- This plate closes the underside of a quadcopter's body and clamps four arm roots against the deck above.
- Datum: plate centre, y aft.
- The arm roots are 7 mm thick and rest on its top face. Their inner edges run from (±18.5, ±20.5) to (±5.3, ±33) and on to (0, ±33).
- M3 screws come up through it at (±20, ±41).
- M3 screws come down at (±18.6, ±27). The plate must hold threads for them, without loose nuts.
- A hex key must reach screws above it on a 30.5 mm square and a 20 mm square about the centre. The larger square's heads are 5.7 mm across.
- Load: two rotors at each end lift 53 N, 138.5 mm from the centre. The deck's middle lies 10 mm above this plate's middle.
- The ground is 3 mm below. Damp may get in.
- Needed: 2,000 a year, as light as is sensible.

Threads are wanted in a plate too thin for good M3 tapping, so it takes knurled press nuts in reamed 4.2 mm holes. Their knurls must cut into the plate, which is why I choose 6061-T6 over a harder alloy. The nuts go in from below, so screw tension pulls them home.

The plate is 3 mm thick and routed. A pocket in its top face leaves a 0.8 mm skin between the arm roots, where nothing bears on it. The bending puts 53 × 138.5 / 10 = 734 N of tension into the plate. At the waist, two rims of 2.5 x 3 mm and 29 mm of skin give 38 mm², so the stress is about 19 MPa.

Key holes of 6 mm and 4 mm serve the two screw squares. The 4 mm ones open into the pocket and drain it.

The model, in FreeCAD:

```python
"""Belly plate."""

import math

import FreeCAD as App
import Part
from FreeCAD import Vector

CORNERS = [(-1, -1), (-1, 1), (1, 1), (1, -1)]
M3_HOLE = 3.2
PRESS_NUT_HOLE = 4.2
BELLY_T = 3
MID_POST = (20, 41)
ROOT_SCREW = (18.6, 27)
STACK = 30.5
SMALL_STACK = 20
STACK_ACCESS, SMALL_ACCESS = 6, 4  # key holes in the belly plate
BELLY_QUARTER = [(17, 9.5, 2), (20.5, 12.4, 2), (20.5, 19, 3), (24.5, 25, 4), (25, 46, 5), (13, 46, 4), (7, 41, 4)]
BELLY_POCKET = [(14.5, 7, 3), (13, 10.5, 2), (10.5, 13, 2), (10.5, 26, 3), (4.5, 32, 3)]
SKIN = 0.8


def rounded(corners):
    """A face through corners (x, y, radius)."""
    points = [Vector(x, y, 0) for x, y, _ in corners]
    arcs = []
    for i, (_, _, radius) in enumerate(corners):
        corner = points[i]
        back = (points[i - 1] - corner).normalize()
        ahead = (points[(i + 1) % len(points)] - corner).normalize()
        half_angle = back.getAngle(ahead) / 2
        setback = radius / math.tan(half_angle)
        inward = (back + ahead).normalize()
        middle = corner + inward * (radius / math.sin(half_angle) - radius)
        arcs.append(Part.Arc(corner + back * setback, middle, corner + ahead * setback).toShape())
    edges = []
    for i, arc in enumerate(arcs):
        start = arcs[i - 1].Vertexes[-1].Point
        edges += [Part.LineSegment(start, arc.Vertexes[0].Point).toShape(), arc]
    return Part.Face(Part.Wire(edges))


def symmetric(half):
    return rounded(half + [(-x, y, r) for x, y, r in reversed(half)])


def four(x, y, about=0):
    return [(u * x, about + v * y) for u, v in CORNERS]


def both_ends(quarter):
    return symmetric([(x, -y, r) for x, y, r in reversed(quarter)] + quarter)


STACK_HOLES = four(STACK / 2, STACK / 2)

plate = both_ends(BELLY_QUARTER).extrude(Vector(0, 0, BELLY_T))
for holes, d in ((four(*MID_POST), M3_HOLE), (four(*ROOT_SCREW), PRESS_NUT_HOLE), (STACK_HOLES, STACK_ACCESS), (four(SMALL_STACK / 2, SMALL_STACK / 2), SMALL_ACCESS)):
    for x, y in holes:
        plate = plate.cut(Part.makeCylinder(d / 2, BELLY_T + 2, Vector(x, y, -1)))

pocket = both_ends(BELLY_POCKET).extrude(Vector(0, 0, BELLY_T))
plate = plate.cut(pocket.translated(Vector(0, 0, SKIN)))  # the small key holes drain it

result = plate
Part.show(result)
```
